Four of these clamp a cylinder's barrel between an aluminium case and an end cap. Datum: the case's upper face.

- Case: M12 threads, 27 mm deep.
- Cap: holes of 13 mm. The M12 flange nuts, 12 mm high, seat 651 mm above the datum, in counterbores 16 mm deep. The ends may not stand out of the cap.
- The four sit on a 100 mm square round a barrel of 112 mm outside diameter.
- Magnetic switches clamp anywhere along the free length, with clips for a smooth 12 mm bar.
- The working thrust doesn't pass here. An overrun onto the end buffer does: up to 53 kN, shared by the four.
- Indoors, with splashes.
- 48 a year.

In an overrun each rod takes 53/4 = 13 kN. On the 84 mm² of an M12 thread that is about 158 MPa, which C45 carries. Bright 12 mm bar is already the size the switch clips want, so only the ends are worked.

The length adds up from the neighbours: 24 mm in the case, 651 mm to the nut's seat and 15 mm beyond, 690 mm in all. The nut is then fully engaged, with 3 mm of rod showing, and the end stays 1 mm below the cap's face.

The lower thread is 24 mm long, twice the diameter, because it holds in aluminium; the hole is 3 mm deeper. The upper thread is 30 mm, so the nut has 15 mm of thread below its seat and can't run out while it is tightened. The ends have 1 mm chamfers, and zinc plating protects against splashes.

The model, in OpenSCAD:

```openscad
// Tie rod, upright; z = 0 is its lower end, 24 mm below the case's upper face.

$fn = 96;

LEAD_IN = 1;  // chamfer on bores, spigots and shaft ends
CLEVIS_H = 100;
STROKE = 456;
CASE_FLOOR_T = 12;
CASE_H = 96;
CASE_Z = CLEVIS_H + CASE_FLOOR_T;
BELT_ROOM_H = 43;
LEDGE_T = 12;
BARREL_Z = CASE_Z + BELT_ROOM_H + LEDGE_T;
NUT_FLANGE_T = 14;
LONG_BUFFER_L = 45;
STOP_TUBE_L = 66;  // behind the pitch leg's upper buffer, it shortens the stroke
NUT_Z = BARREL_Z + LONG_BUFFER_L;  // with the leg shut
PISTON_L = 44;
PISTON_Z = NUT_Z + NUT_FLANGE_T;
BARREL_L = PISTON_Z + PISTON_L + STROKE + STOP_TUBE_L + LONG_BUFFER_L - BARREL_Z;
FRONT_CAP_T = 47;
FRONT_CAP_RECESS = 9;
FRONT_CAP_Z = BARREL_Z + BARREL_L - FRONT_CAP_RECESS;
TIE_D = 12;
TIE_IN_CASE = 24;
TIE_Z = CASE_Z + CASE_H - TIE_IN_CASE;
TIE_L = FRONT_CAP_Z + FRONT_CAP_T - 1 - TIE_Z;

module tie() {
    rotate_extrude()
        polygon([
            [0, 0],
            [TIE_D / 2 - LEAD_IN, 0],
            [TIE_D / 2, LEAD_IN],
            [TIE_D / 2, TIE_L - LEAD_IN],
            [TIE_D / 2 - LEAD_IN, TIE_L],
            [0, TIE_L]
        ]);
}

tie();
```
